A small motor lies across the rotor's shaft in a toy drone, and this gear turns its drive through the right angle. Heights are from the pinion's axis, which crosses the rotor's axis.

- Pinion: acetal, 7 teeth, module 0.3, 20°, profile shift 0.45, tip radius 1.42 mm. It lies under the gear, from 4.3 to 7.3 mm out from the rotor's axis.
- Reduction: 5 to 1.
- Shaft: 1.5 mm steel, knurled where the gear sits.
- Bearing faces: 5.5 mm above the datum and 0.8 mm below. In flight the rotor's lift holds the gear up against the upper one. At rest the shaft drops by up to 0.2 mm, and the teeth must still run free.
- Torque 5.7 mN·m at peak, speed 7,400 rpm, no grease.
- 1,200,000 a year.

Five to one on 7 teeth makes 35. Acetal moulds such fine teeth accurately, so the gear needs no cutting. It runs dry against metal or nylon, but badly against itself: at 7,400 rpm the teeth pass at 4.1 m/s, and with an acetal pinion they would squeal and wear. So I ask the pinion's designer for brass in place of acetal, with the same teeth and length. Brass gives less than acetal, so its bore should be only about 0.01 mm smaller than the motor's shaft. This gear is acetal, and its teeth are drawn to mesh with that pinion.

A crown tooth can only be short. Inside 4.93 mm the pinion's involute has ended, and toward the outside the tooth thins to a point. I use 5.15 to 6.15 mm, where the crest is still 0.13 mm wide. The peak force is 5.7 / 5.25 = 1.1 N. If one tooth took it all at its tip, its 0.64 mm root would see about 10 MPa.

The teeth are thinned so that 0.04 mm of backlash is left when the gear is 0.15 mm below its drawn height.

The hub is 3.8 mm across and 5.8 mm long, for a firm grip on the shaft with a 1.46 mm bore. Its top runs on the upper bearing. Its foot stays 0.3 mm or more above the lower one, so it never rubs there. Six holes lighten the 1 mm web.

The part in CadQuery (millimetres):

```python
"""Crown gear."""

import math
import cadquery as cq

GEAR_PRESS = 0.04
MOTOR_Z = 6.2
MODULE, PINION_TEETH, CROWN_TEETH, SHIFT, BACKLASH, PRESSURE = 0.3, 7, 35, 0.45, 0.04, 20  # the backlash is what is left with the gear at its lowest
CROWN_RS, CROWN_TIPS, CROWN_ROOT, CROWN_WEB, CROWN_HUB_D = (5.15, 6.15), (0.98, 1.05), 1.62, 1, 3.8
SHAFT_D = 1.5
FLOAT_ABOVE, FLOAT_BELOW, CROWN_HUB_GAP = 0.05, 0.15, 0.45
LOWER_BUSH_Z, UPPER_BUSH_Z = 5.4, 11.7
RATIO = CROWN_TEETH // PINION_TEETH


def tan(degrees):
    return math.tan(math.radians(degrees))


BASE_R = MODULE * PINION_TEETH / 2 * math.cos(math.radians(PRESSURE))


def pinion_half_angle(radius):
    """Half the angle that a pinion tooth takes at that radius, in radians."""
    involute = lambda a: math.tan(a) - a
    return (math.pi / 2 + 2 * SHIFT * tan(PRESSURE)) / PINION_TEETH + involute(math.radians(PRESSURE)) - involute(math.acos(min(BASE_R / radius, 1)))


def crown_tooth(radius, tip):
    """A crown tooth's section at that radius: the rack that the pinion meshes with there, thinned for the gear's float. z is from the pinion's axis."""
    rolling = radius / RATIO
    flank = math.tan(math.acos(BASE_R / rolling))
    thick = 2 * math.pi * radius / CROWN_TEETH - 2 * rolling * pinion_half_angle(rolling) - BACKLASH
    half = lambda z: thick / 2 + (z - FLOAT_BELOW - rolling) * flank
    return cq.Wire.makePolygon(
        [
            cq.Vector(radius, half(tip), tip),
            cq.Vector(radius, half(CROWN_ROOT), CROWN_ROOT),
            cq.Vector(radius, -half(CROWN_ROOT), CROWN_ROOT),
            cq.Vector(radius, -half(tip), tip),
        ],
        close=True,
    )


low, high = LOWER_BUSH_Z + CROWN_HUB_GAP - MOTOR_Z, UPPER_BUSH_Z - FLOAT_ABOVE - MOTOR_Z
bore, hub, rim, web = (SHAFT_D - GEAR_PRESS) / 2, CROWN_HUB_D / 2, CROWN_RS[1] + 0.15, CROWN_ROOT + CROWN_WEB

body = (
    cq.Workplane("XZ")
    .polyline([(bore + 0.3, low), (hub - 0.04, low), (hub, CROWN_ROOT), (rim, CROWN_ROOT), (rim, web), (hub, web), (hub - 0.05, high), (bore, high), (bore, low + 0.3)])
    .close()
    .revolve(360, (0, 0, 0), (0, 1, 0))
)
tooth = cq.Solid.makeLoft([crown_tooth(*section) for section in zip(CROWN_RS, CROWN_TIPS)], True)
teeth = cq.Workplane("XY").polarArray(0, 0, 360, CROWN_TEETH).eachpoint(lambda loc: tooth.moved(loc))
holes = cq.Workplane("XY").polarArray(3.5, 0, 360, 6).circle(1).extrude(5)

result = body.union(teeth).cut(holes)
```
